- Body of a chromatography pump's cam drive; 600 a year. Sizes in mm, from the pushrod's axis and the front face.
- Front: mount, four M6 at ±38 across, ±16 up. Case wall 12 back, two M4 at ±38, 32 up; its slot is 61 wide and reaches 40.5 below the axis.
- On the axis: 32 pump head to 47 back; 36.04 bronze sleeve from 55 to 127, its 39 flange ahead; 30 pushrod to 164.
- Cam, 35 largest radius, lowered in from above, under a sheet lid; shaft across at 194.5. Bearings: 40 x 12 right, locating; 35 x 11 left, floating.
- Right face, 30 out: motor plate, M6 at 111 and 247, ±21 up.
- Left, at axis height: M6 nipple at 93, M6 guide screw at 109; light barrier at 238.5, M3 19 apart.
- Thrust 2.31 kN, 3.8 kN at motor stall. Grease stays inside.

The cam pushes back and the mount pulls forward, so one solid block joins them. I mill it from 6061-T6, 60 x 80 x 255 mm and 88 mm wide across the front ears, with every seat in the same piece.

Two ears, 12 mm thick, take the mount's bolts 8 mm outside the block. At stall each root sees 1,900 x 8 / (80 x 12² / 6) = 8 MPa.

The cam's pocket is 32 mm wide, 1 mm clear each side of the pushrod, which leaves 14 mm walls for the bearings. It is 77 mm deep: 2 mm remain under the cam, and a closed 3 mm floor holds the grease. Its 11 mm corners admit a 22 mm cutter, 3.5 diameters deep.

The 36 mm sleeve bore runs 10 mm into the pocket, because the rounded corners would otherwise catch the pushrod. Ahead of it a 40 mm bore lets the sleeve's flange through to a step.

A 35 mm bore crosses both walls and widens to 40 mm on the right, so both bearing seats are cut from one side. The motor plate shuts the larger bearing in with 0.1 mm play.

The model, in build123d:

```python
"""Drive housing. Its origin lies on the pushrod's axis, 13 ahead of the front face; x points right, y back and z up."""

from build123d import *

HEAD_Z = 144
MOUNT_Y = -4
MOUNT_T = 17
MOUNT_BOLTS = [(x, y) for x in (-38, 38) for y in (-16, 16)]
FLANGE_SCREWS = [(x, 32) for x, _ in MOUNT_BOLTS[::2]]
RIM_L = 4
GUIDE_L = 12
GUIDE_RIM = 2
PISTON_SPRING = dict(wire=1.8, outer=16.8, active_coils=8, free_length=48, fitted_length=32)  # 54 to 88 N
HOLDER_L = 16
HOLDER_RIM = 3
CUP_SKIRT = 7
CUP_L = 10
NOSE_L = 24
GUIDE_Y = GUIDE_L - RIM_L
SPRING_Y = GUIDE_Y + GUIDE_RIM
HOLDER_Y = SPRING_Y + PISTON_SPRING["fitted_length"] - HOLDER_L
CUP_Y = HOLDER_Y + HOLDER_L + HOLDER_RIM - CUP_SKIRT
CONTACT_Y = CUP_Y + CUP_L + NOSE_L
BLOCK, BLOCK_H, BLOCK_L, BLOCK_FLANGE, BLOCK_Y = 60, 80, 255, (88, 12), MOUNT_Y + MOUNT_T
SLEEVE_D, SLEEVE_Y, SLEEVE_L, SLEEVE_END, TUNNEL_D = 36, 64, 76, 4, 40
NIPPLE_Y = 106
ROLLER_AT = 93
DOG_Y = 122
ROLLER_D = 35
CAM_BASE = 25
ROLLER_Y = CONTACT_Y + ROLLER_AT
CAM_Y = ROLLER_Y + ROLLER_D / 2 + CAM_BASE
POCKET, POCKET_R, POCKET_DEPTH = (32, 114), 11, 77
POCKET_Y = SLEEVE_Y + SLEEVE_L + POCKET[1] / 2
LID_HOLES = (46, 94)
BEARING = (17, 40, 12)
TAIL_BEARING = (15, 35, 11)
BEARING_X = BLOCK / 2 - BEARING[2] - 0.1
PLATE_BOLTS = [(y, HEAD_Z + z) for y in (124, 260) for z in (-21, 21)]
SENSOR_Y = CAM_Y + 44
SENSOR_HOLES = 19
PITCH = {3: 0.5, 4: 0.7, 5: 0.8, 6: 1}
CUT = Mode.SUBTRACT
X, Y, Z = Vector(1, 0, 0), Vector(0, 1, 0), Vector(0, 0, 1)


def facing(way, *points):
    """Places whose z points that way; y stays up where it can."""
    return [Plane(point, X if way.Z else Z.cross(way), way).location for point in points]


def tapped(d, depth, pitch=None):
    """A blind thread with its core hole."""
    pitch = pitch or PITCH[d]
    Hole(d / 2, depth)
    Hole((d - pitch) / 2, depth + 2 * pitch)


def fields(*boxes, radius=0, less=0, mode=Mode.ADD):
    """Rectangles by middle and size."""
    for u, v, w, h in boxes:
        with Locations((u, v)):
            RectangleRounded(w - less, h - less, radius, mode=mode) if radius else Rectangle(w - less, h - less, mode=mode)


def grid(at, pitch):
    return [(at[0] + i * pitch[0] / 2, at[1] + k * pitch[1] / 2) for i in (-1, 1) for k in (-1, 1)]


half, top = BLOCK / 2, BLOCK_H / 2
with BuildPart() as housing:
    with BuildSketch():
        fields((0, BLOCK_Y + BLOCK_L / 2, BLOCK, BLOCK_L), (0, BLOCK_Y + BLOCK_FLANGE[1] / 2, *BLOCK_FLANGE))
    extrude(amount=top, both=True)
    with BuildSketch(Plane.XY.offset(top)):  # its floor and the lid keep the grease in
        fields((0, POCKET_Y, *POCKET), radius=POCKET_R)
    extrude(amount=-POCKET_DEPTH, mode=CUT)
    with Locations(*[(x, y, top) for x, y in grid((0, POCKET_Y), LID_HOLES)]):
        tapped(3, 8)
    with Locations(*facing(-Y, (0, BLOCK_Y, 0))):
        CounterBoreHole(SLEEVE_D / 2, TUNNEL_D / 2, SLEEVE_Y + SLEEVE_END - BLOCK_Y, SLEEVE_Y + SLEEVE_L + 10 - BLOCK_Y)
        for places, d in ((MOUNT_BOLTS, 6.6), (FLANGE_SCREWS, 4.5)):
            with Locations(*places):
                Hole(d / 2, BLOCK_FLANGE[1])
    with Locations(*facing(X, (half, CAM_Y, 0))):  # the motor plate shuts the larger bearing in
        CounterBoreHole(TAIL_BEARING[1] / 2, BEARING[1] / 2, half - BEARING_X)
    with Locations(*facing(X, *[(half, y, z - HEAD_Z) for y, z in PLATE_BOLTS])):
        tapped(6, 14)
    with Locations(*facing(-X, *[(-half, SENSOR_Y, k * SENSOR_HOLES / 2) for k in (-1, 1)])):
        tapped(3, 7)
    with Locations(*facing(-X, (-half, DOG_Y, 0), (-half, NIPPLE_Y, 0))):
        Hole(6 / 2, half)

result = housing.part
```
